This pinion links two spur stages of a pan-tilt gearbox and idles on a hardened, ground spindle of 3.97 mm that turns more slowly than it does. Heights are from the face of the bush on which it stands: the wheel that drives it, 2.6 mm wide with a 6 mm bore, sits at 0.1 mm; the wheel it drives, 54 teeth of module 0.5 with a shift of -0.35, lies from 3.0 to 8.5 mm at 17 mm between centres; a shoulder on the spindle closes the space at 10.46 mm. It carries 0.27 N m, or 0.48 N m at a motor stall, at up to 27 rpm in grease. The yearly number is 3,000.

At 17 mm between centres, a 54-tooth wheel of module 0.5 calls for 14 teeth here. A shift of +0.35 avoids undercut and raises the roots to 6.1 mm, which leaves 1 mm of steel over the bore.

The pinion fills the space between bush and shoulder but for 0.2 mm, at 10.26 mm long. A knurled spigot, 6.02 mm across and 2.6 mm long, takes the driving wheel, which stops against the ends of the teeth. The teeth cover the other 7.66 mm and so the whole 5.5 mm of the mating wheel.

The tooth force is 0.27 N m / 3.5 mm = 77 N. Spread over 5.5 mm, it suits tempered 42CrMo4 without hardening. The bore is reamed to 4.03 mm and runs in grease directly on the ground spindle, since a separate bush would use up the wall.

The part in CadQuery (millimetres):

```python
"""Second pinion; z = 0 is the end of the spigot, 0.1 mm above the face of the bush."""

import math
import cadquery as cq

BOX_H = 25
LID_T = 3.04  # one diameter of thread for the M3 screws
CASE_FLOOR = 1.4
PLAY, PRESS, EDGE = 0.1, 0.02, 0.3  # end play; interference on diameter; lead-in chamfers
LEAD_ANGLE = 30  # of the lead-ins on the thin ends of the pinions, from the axis
SHAFT_COLLAR_T = 0.4
FLANGE_T = 0.5
CLOSES = 0.03
PIN_D = 4
PRESSURE_ANGLE = 20
BACKLASH = 0.04
MODULE = 0.5
PINION_TEETH = 14
PINION_SHIFT = 0.35
WHEEL_W = {1: 2.6, 3: 2.5, 4: 6}  # by stage
WHEEL_GAP = 0.2  # between wheels that overlap
SPIGOT_D = 6  # knurled, in the wheel of the stage before; a hardened wheel's bore is ground down to its core, which the knurl bites
FLOOR_Z = CASE_FLOOR - BOX_H
BUSH_IN = LID_T + PLAY
LEAD_IN = EDGE * math.tan(math.radians(LEAD_ANGLE))
COLLAR_Z = -BUSH_IN - PLAY - SHAFT_COLLAR_T  # its underside, on the output wheel
WHEEL_Z = {1: FLOOR_Z + FLANGE_T + PLAY, 4: COLLAR_Z - WHEEL_W[4]}
WHEEL_Z[3] = WHEEL_Z[4] - WHEEL_GAP - WHEEL_W[3]
PINION_Z = {2: WHEEL_Z[1], 4: WHEEL_Z[3] - EDGE}
SPIGOT_L = WHEEL_W[1]
PINION_L = PINION_Z[4] - PLAY - PINION_Z[2]
PINION_BORE = PIN_D + CLOSES


def polar(radius, angle):
    return (radius * math.cos(math.radians(angle)), radius * math.sin(math.radians(angle)))


def turned(profile):
    """The solid turned about Z from these (diameter, z) points."""
    points = [(d / 2, z) for d, z in profile]
    return cq.Workplane("XZ").polyline(points).close().revolve(360, (0, 0, 0), (0, 1, 0))


def teeth_outline(plane, module, teeth, shift):
    """Involute teeth, one of them on +x."""
    alpha = math.radians(PRESSURE_ANGLE)
    pitch = module * teeth / 2
    base, root, tip = pitch * math.cos(alpha), pitch - (1.25 - shift) * module, pitch + (1 + shift) * module
    thick = module * (math.pi / 2 + 2 * shift * math.tan(alpha)) - BACKLASH
    middle = 0.55 * base + 0.45 * tip

    def flank(r, k, side):
        roll = math.acos(min(base / r, 1))
        half = thick / 2 / pitch + math.tan(alpha) - alpha - math.tan(roll) + roll
        return polar(r, k * 360 / teeth + side * math.degrees(half))

    outline = plane.moveTo(*flank(root, 0, -1))
    for k in range(teeth):
        outline = (
            outline.lineTo(*flank(base, k, -1))
            .threePointArc(flank(middle, k, -1), flank(tip, k, -1))
            .threePointArc(polar(tip, k * 360 / teeth), flank(tip, k, 1))
            .threePointArc(flank(middle, k, 1), flank(base, k, 1))
            .lineTo(*flank(root, k, 1))
            .threePointArc(polar(root, (k + 0.5) * 360 / teeth), flank(root, k + 1, -1))
        )
    return outline.close()


d = SPIGOT_D + PRESS
spigot = turned([(0, 0), (d - 2 * LEAD_IN, 0), (d, EDGE), (d, SPIGOT_L), (0, SPIGOT_L)])

toothed = teeth_outline(
    cq.Workplane("XY").workplane(offset=SPIGOT_L), MODULE, PINION_TEETH, PINION_SHIFT
).extrude(PINION_L - SPIGOT_L)

# through bore with a lead-in at each end
bore = turned([
    (0, 0),
    (PINION_BORE + 2 * LEAD_IN, 0),
    (PINION_BORE, EDGE),
    (PINION_BORE, PINION_L - EDGE),
    (PINION_BORE + 2 * LEAD_IN, PINION_L),
    (0, PINION_L),
])

result = spigot.union(toothed).cut(bore)
```
